This shaft carries the rotor of a reaction wheel, which turns a spacecraft by changing speed. Heights are from the underside of the wheel's base.

- Two ball bearings, 12 × 28 × 8 mm, at 6 to 14 and 60 to 68 mm; their inner rings are 17.1 mm outside.
- A motor ring with a 16.1 mm bore, bonded on from 26 to 50 mm.
- A flywheel hub with an 11.98 mm bore, from 68 to 90 mm, clamped down by a washer and an M6 screw whose tip reaches 78 mm.
- A plug closes the housing up to 5 mm.

The rotor weighs 5.7 kg, centred at 72 mm. Expect 10 g at launch, 3,600 rpm and 0.21 N m. Four a year.

Every interface is round and on one axis, so it is a turned part. I use stainless 303: it machines well, and its expansion is nearer to bearing steel than aluminium's, so the press fits last through the cold.

The middle is 16 mm across, which suits the motor ring with a glue gap. Its ends, at 14 and 60 mm, are the bearings' shoulders and touch only the inner rings. The journals are 12.01 mm: 0.01 mm of press in the bearings and 0.03 mm in the hub.

At 10 g the rotor's 559 N acts 8 mm beyond the upper bearing's middle: 4.5 N m, or 26 MPa in the 12 mm section.

The shaft starts at 6.5 mm, clear of the plug. It stops at 89 mm, 1 mm below the hub's top, so the washer clamps the hub and not the shaft. The M6 thread is 13 mm deep.

The model, in CadQuery:

```python
"""Wheel shaft."""

import cadquery as cq

THREAD = 6
PITCH = 1.0
DEPTH = 13

collar = (
    cq.Workplane("XY", origin=(0, 0, 14))
    .circle(8)
    .extrude(60 - 14)
    .edges("%CIRCLE")
    .chamfer(0.3)
)

shaft = (
    cq.Workplane("XY", origin=(0, 0, 6.5))
    .circle(6.005)
    .extrude(89 - 6.5)
    .edges("%CIRCLE")
    .chamfer(0.5)
    .union(collar)
)

# Blind tapped hole, with the tap drill three pitches deeper.
result = (
    shaft.faces(">Z")
    .workplane(origin=(0, 0, 89))
    .cboreHole(THREAD - PITCH, THREAD, DEPTH, DEPTH + 3 * PITCH)
)
```
